This block holds a ball screw's bearings 25 mm above a machine bed and 35 mm from a locating edge on one side; 5,000 are needed a year. Measured back from its front face, two M8 cap screws, 52 mm apart astride the axis, stand at 12 mm with sunk heads; two bearings, 26 mm outside with 0.3 mm corners, fill 6 to 22 mm, and a cover's 25.96 mm spigot presses them forward from there, its flange starting at 24.7; a 22 x 4 mm rubber-rimmed seal sits ahead of them, pressed in from the front. Four M3 x 12 screws on a 24 mm square, heads seated at 26.8 mm, pull the cover with 13.3 kN that must survive settling, thrust reaches 6,600 N both ways, and nothing may rise more than 20 mm above the axis.

The bearings need a stiff seat that grows with them, so I choose C45 flat bar, milled, then ground on seat, shoulder, base and one side, and blackened.

- The block is 70 x 43 x 24 mm. Shoulders 35 high take 9 mm holes, counterbored 14 x 11, which sink the M8 heads by 3 mm. The 36 mm wide centre ends 18 above the axis.
- The 26 mm seat is 18 deep: 16 for the bearings, 2 to guide the spigot. A relief of 26.4 x 1.3 lets the wheel finish seat and shoulder.
- The 22 mm seal bore leaves a shoulder that touches the ring from 22 to 25.4 mm, 127 mm². The clamp presses it with 105 MPa. A 30° lead-in guides the seal's rim.
- The M3 holes are 3.4 mm wide for the first 4 mm, so the screws stretch over 6.8 mm and keep more force after settling. Thread runs to 11 mm, past the screw tips at 9.2.

CAD program (CadQuery, mm):

```python
"""Housing."""

from math import radians, tan
import cadquery as cq

EDGE = 0.3  # chamfer on machined edges
WIDTH, DEPTH, HEIGHT = 70, 24, 43
SHOULDER_H, CENTRE_W = 35, 36
CORNER = 0.5
AXIS_H = 25
MOUNT_PITCH = 52
MOUNT_D, MOUNT_CBORE_D = 9, 14  # for ISO 4762 M8
MOUNT_CBORE_DEPTH = 11
WALL = 6  # front face to the bearings
RELIEF_D, RELIEF_W = 26.4, 1.3  # run-out for the wheel between ground seat and ground shoulder
BEARING_D = 26
SEAL_D = 22
LEAD_IN, LEAD_ANGLE = 1.2, 30
LEAD_FLARE = LEAD_IN * tan(radians(LEAD_ANGLE))
SCREW_D = 3
SCREW_PITCH = 0.5
SCREW_SQUARE = 24
SCREW_HOLE_D = 3.4
TAP_DEPTH, TAP_DRILL_DEPTH = 11, 13
STRETCH_DEPTH = 4  # the tapped holes begin at clearance size, so that the screws have length to stretch
UPRIGHT = (True, False, False)

centre = (
    cq.Workplane("XY")
    .box(CENTRE_W, DEPTH, HEIGHT, centered=UPRIGHT)
    .edges("|Y and >Z")
    .chamfer(CORNER)
)
shoulder_top = cq.Workplane("XY", origin=(0, DEPTH / 2, SHOULDER_H))
housing = (
    cq.Workplane("XY")
    .box(WIDTH, DEPTH, SHOULDER_H, centered=UPRIGHT)
    .edges("|Y")
    .chamfer(CORNER)
    .union(centre)
    .faces("<Y or >Y")
    .edges()
    .chamfer(EDGE)
    .copyWorkplane(shoulder_top)
    .pushPoints([(-MOUNT_PITCH / 2, 0), (MOUNT_PITCH / 2, 0)])
    .cboreHole(MOUNT_D, MOUNT_CBORE_D, MOUNT_CBORE_DEPTH)
    .edges("%CIRCLE")
    .edges(">Z")
    .chamfer(EDGE)
)

# seal seat and bearing seat
bore = (
    cq.Workplane("XY", origin=(0, 0, AXIS_H))
    .polyline(
        [
            (0, 0),
            (SEAL_D / 2 + LEAD_FLARE, 0),
            (SEAL_D / 2, LEAD_IN),
            (SEAL_D / 2, WALL),
            (RELIEF_D / 2, WALL),
            (RELIEF_D / 2, WALL + RELIEF_W),
            (BEARING_D / 2, WALL + RELIEF_W),
            (BEARING_D / 2, DEPTH - EDGE),
            (BEARING_D / 2 + EDGE, DEPTH),
            (0, DEPTH),
        ]
    )
    .close()
    .revolve(360, (0, 0, 0), (0, 1, 0))
)

rear = cq.Workplane("ZX", origin=(0, DEPTH, AXIS_H))
result = (
    housing.cut(bore)
    .copyWorkplane(rear)
    .rarray(SCREW_SQUARE, SCREW_SQUARE, 2, 2)
    .cboreHole(SCREW_D - SCREW_PITCH, SCREW_D, TAP_DEPTH, TAP_DRILL_DEPTH)
    .rarray(SCREW_SQUARE, SCREW_SQUARE, 2, 2)
    .hole(SCREW_HOLE_D, STRETCH_DEPTH)
)
```
